This gear turns the gripper of a bomb-disposal robot about its long axis: it sits on a hollow shaft with a hexagon 23.9 mm across flats, whose corners are turned off at 27.2 mm, and which runs 20 mm from the inner ring of a 30 mm bore bearing to an encoder ring. A pinion of module 1 with 17 teeth, 31 mm away, drives it, with its teeth between 10 and 20 mm from that bearing; the room around the gear is 49 mm across. It must pass 16 Nm at peak in both directions, turn slowly in grease without shifting along the shaft, and 100 are made a year.

Centres of 31 mm and a 17-tooth pinion leave 62 - 17 = 45 teeth. At 47 mm over the tips the gear clears its room by 1 mm all round.

The teeth are 10 mm wide, to match the pinion. On the bearing's side a hub of 33.5 mm runs on for another 10 mm. It fills the gap to the inner ring, so the gear cannot shift that way, and it lets the hexagon grip over the full 20 mm. At 16 Nm the flats then press with only about 10 MPa.

The tooth force is 16 / 0.0225 = 711 N on module 1 teeth, which asks for steel: 42CrMo4, turned from bar, hobbed and then broached 24 mm across flats. That is 0.1 mm over the shaft, so the gear slides on by hand. The hub's wall is 2.9 mm at the corners. Blackening protects it until the grease does.

CAD program (build123d, mm):

```python
"""Roll gear. z runs along the shaft, from the bearing's inner ring at -13 to the encoder ring at 7."""

import math
from build123d import *

WHEEL_HALF = 7
HUB_D = 33.5
INNER_Z = -13
HEX = 24
ROLL_MODULE = 1
ROLL_TEETH = 45
Z = Vector(0, 0, 1)
UNDER = (Align.CENTER, Align.CENTER, Align.MAX)
CUT = Mode.SUBTRACT


def facing(point, way):
    return Plane(origin=point, z_dir=way).location


def polar(r, degrees):
    return (r * math.cos(math.radians(degrees)), r * math.sin(math.radians(degrees)))


def contour(profile):
    """A lathe profile of (diameter, z, corner) as runs of (radius, z): two points a line, three an arc. A corner is a chamfer, or a radius if negative."""
    profile = [p for p, before in zip(profile, profile[-1:] + profile) if p[:2] != before[:2]]
    points, turns = [Vector(p[0] / 2, p[1]) for p in profile], []
    for k, p in enumerate(points):
        size = profile[k][2] if len(profile[k]) > 2 else 0
        a, b = (points[k - 1] - p).normalized(), (points[(k + 1) % len(points)] - p).normalized()
        half = math.radians(a.get_angle(b)) / 2
        if size < 0:
            reach = -size / math.tan(half)
            turns.append([p + a * reach, p + (a + b).normalized() * (size - size / math.sin(half)), p + b * reach])
        else:
            turns.append([p + a * size, p + b * size] if size else [p])
    runs = []
    for turn, after in zip(turns, turns[1:] + turns[:1]):
        runs += [turn] * (len(turn) > 1) + [[turn[-1], after[0]]] * ((turn[-1] - after[0]).length > 1e-6)
    return [[(p.X, p.Y) for p in run] for run in runs]


def turned(profile, mode=Mode.ADD, plane=Plane.XZ):
    with BuildSketch(plane) as section:
        with BuildLine():
            for run in contour(profile):
                ThreePointArc(*run) if len(run) == 3 else Line(*run)
        make_face()
    revolve(section.sketch, Axis(plane.origin, plane.y_dir), mode=mode)


def holes(points, way, d, depth, lead=0):
    """Holes that start at the points, in a face that looks toward way; lead: a chamfer at the mouth."""
    with Locations(*[facing(p, way) for p in points]):
        Cylinder(d / 2, depth, align=UNDER, mode=CUT)
        if lead:
            Cone(d / 2, d / 2 + lead, lead, align=UNDER, mode=CUT)


def cut_teeth(module, count, start, end, backlash):
    """Involute teeth, 20 degrees, on the blank between start and end; a tooth points along +x."""
    pitch, slant = module * count / 2, math.radians(20)
    base, root, tip = pitch * math.cos(slant), pitch - 1.25 * module, pitch + module

    def half(r):
        roll = math.acos(min(1, base / r))
        return math.degrees(math.pi / (2 * count) - backlash / (2 * pitch) + math.tan(slant) - slant - math.tan(roll) + roll)

    with BuildSketch(Plane.XY.offset(start)) as wheel:
        with BuildLine():
            for k in range(count):
                mid, step = 360 * k / count, 360 / count
                for side in (-1, 1):
                    ThreePointArc(*[polar(r, mid + side * half(r)) for r in (root, pitch - 0.3 * module, tip)])
                ThreePointArc(polar(tip, mid - half(tip)), polar(tip, mid), polar(tip, mid + half(tip)))
                Line(polar(root, mid + half(root)), polar(root, mid + step - half(root)))
        make_face()
    extrude(wheel.sketch, end - start, dir=Z)


def tip_d(module, count):
    return module * (count + 2)


def gear_piece(blank, module, count, start, end, backlash):
    """The teeth, with the blank's hubs and bore."""
    root = tip_d(module, count) - 4.5 * module - 1
    cut_teeth(module, count, start, end, backlash)
    holes([(0, 0, end)], Z, root - 1, end - start)
    turned([(min(p[0], root), *p[1:]) for p in blank])


def hexagon_hole(flats, start, end):
    with BuildSketch(Plane.XY.offset(start)) as hexagon:
        RegularPolygon(flats / 2, 6, major_radius=False)
    extrude(hexagon.sketch, end - start, mode=CUT)


BACKLASH = 0.08
ROLL_GEAR = [(HEX, INNER_Z), (HUB_D, INNER_Z), (HUB_D, -3), (tip_d(ROLL_MODULE, ROLL_TEETH), -3), (tip_d(ROLL_MODULE, ROLL_TEETH), WHEEL_HALF), (HEX, WHEEL_HALF)]

with BuildPart() as gear:
    gear_piece(ROLL_GEAR, ROLL_MODULE, ROLL_TEETH, -3, WHEEL_HALF, BACKLASH)
    hexagon_hole(HEX, INNER_Z, WHEEL_HALF)

result = gear.part
```
